- The skirt of a guide robot is formed in a front and a rear half of 3 mm ABS. This part sits inside the rear half, along one side seam, and hooks it to the front half without visible screws.
- Datum: the floor for heights, the robot's middle plane for widths.
- Outer half width of the skirt at the seam: 240 at height 290, 229 at 344, 205 at 440, 168 at 560, 146 at 620, 123 at 690, 111 at 760, 108 at 860, 107 at 1,050.
- Five studs on the front half point rearward. They stand opposite the wall's heights 300, 460, 620, 780 and 940, each 11 inside the skirt's inner face, measured square to the wall. Shoulder 5 in diameter and 6 long, head 9.
- The rear half is offered up high and then dropped into place; screws elsewhere fix its final height.
- Load: a hand pulling at the seam. The same piece should serve left and right.
- 160 a year.

ABS bonds well to an ABS skirt, and a flat strip can be routed from sheet to the curve of the wall. It must not be laser-cut: ABS melts and burns at the cut, and gives off hydrogen cyanide. With no features on either face, it turns over to serve the other side.

It is 5 mm thick, which leaves 1 mm of play on the 6 mm stud shoulder. The outer edge follows the wall with a 0.25 mm glue gap from height 270 to 980, so the long bond carries the pull. The strip reaches 22 mm inward, with the studs halfway.

Each stud gets a keyhole. A 10 mm hole passes the 9 mm head, and a 5.4 mm slot above it holds the shoulder after a drop of 9 mm. The slot runs 1 mm further, so the screws set the height and not the studs.

The holes lie straight below the studs while the wall slopes. At the middle stud that leaves only about 3 mm of material at the inner edge, the weakest place.

The part in build123d (millimetres):

```python
"""Rear seam rib. Its keyholes drop over the studs of the front half.
Drawn lying flat: x counts from the robot's middle plane, y is the height above the floor, and z the thickness."""

from build123d import *

WALL = 3  # formed ABS shells
RIB = (270, 980)
RIB_W = 22
REAR_RIB_T = 5
STUD_ZS = range(300, 941, 160)
STUD = (5, 6)
STUD_DROP = 9
PRINTER_Y = -141
SKIRT_WIDTH = [(195, 251), (255, 245), (290, 240), (316, 235), (344, 229), (440, 205), (508, 185), (560, 168), (620, 146), (690, 123), (760, 111), (860, 108), (1050, 107)]
SKIRT_FRONT = [(-188, 90, 2.9), (-176, 90, 2.9), (-162, 84, 2.8), (-149, 74, 2.7), (PRINTER_Y, 62, 2.6), (PRINTER_Y, 62, 2.3), (PRINTER_Y, 62, 2.1),
               (-127, 62, 2.1), (-113, 62, 2.2), (-97, 62, 2.4), (-81, 66, 2.7), (-58, 72, 3), (-14, 80, 3)]
SKIRT_REAR = [(y, 40, 2.2) for y in (231, 224, 219, 215, 211, 194, 179, 164, 143, 112, 88, 76, 68)]
Y = Vector(0, 1, 0)
Z = Vector(0, 0, 1)
CUT = Mode.SUBTRACT


def blend(rows, s):
    """The row at place s (counted in rows), on curves through the rows that never overshoot them."""
    k = min(max(int(s), 0), len(rows) - 2)
    t, h = s - k, [max(abs(v - u) for u, v in zip(a[:4], b[:4])) for a, b in zip(rows, rows[1:])]

    def slope(j, i):
        p, q = ((rows[m + 1][i] - rows[m][i]) / h[m] for m in (max(j - 1, 0), min(j, len(h) - 1)))
        return 2 * p * q / (p + q) if p * q > 0 else 0
    return [(1 + 2 * t) * (1 - t) ** 2 * a + t * (1 - t) ** 2 * h[k] * slope(k, i) + t * t * (3 - 2 * t) * b + t * t * (t - 1) * h[k] * slope(k + 1, i)
            for i, (a, b) in enumerate(zip(rows[k], rows[k + 1]))]


def row_at(rows, value):
    """The row whose first size has that value."""
    low, high = 0, len(rows) - 1
    for _ in range(30):
        middle = (low + high) / 2
        low, high = (middle, high) if blend(rows, middle)[0] < value else (low, middle)
    return blend(rows, low)


def skirt_rows(way):
    return [(*a, *b) for a, b in zip(SKIRT_WIDTH, SKIRT_REAR if way > 0 else SKIRT_FRONT)]


def along_seam(z, inset):
    """Half width and height of a point so far inside the skirt's wall, at its seam."""
    below, here, above = (Vector(row_at(skirt_rows(1), z + d)[1], z + d) for d in (-1, 0, 1))
    return here + (above - below).normalized().rotate(Axis.Z, 90) * (WALL + inset)


def seam_rib(gap):
    """The face of a rib that is bonded inside the skirt, along its seam."""
    with BuildSketch() as rib:
        with BuildLine():
            outer, inner = (Spline(*(along_seam(z, inset) for z in range(RIB[0], RIB[1] + 1, 10))) for inset in (gap, RIB_W))
            Line(outer @ 0, inner @ 0)
            Line(outer @ 1, inner @ 1)
        make_face()
    return rib.sketch


with BuildPart() as part:
    with BuildSketch():
        add(seam_rib(0.25))
        with Locations(*(along_seam(z, RIB_W / 2) - Y * STUD_DROP for z in STUD_ZS)):
            Circle(5, mode=CUT)
            with Locations((0, STUD_DROP / 2 + 1)):
                SlotCenterToCenter(STUD_DROP, STUD[0] + 0.4, rotation=90, mode=CUT)
    extrude(amount=REAR_RIB_T, dir=Z)

result = part.part
```
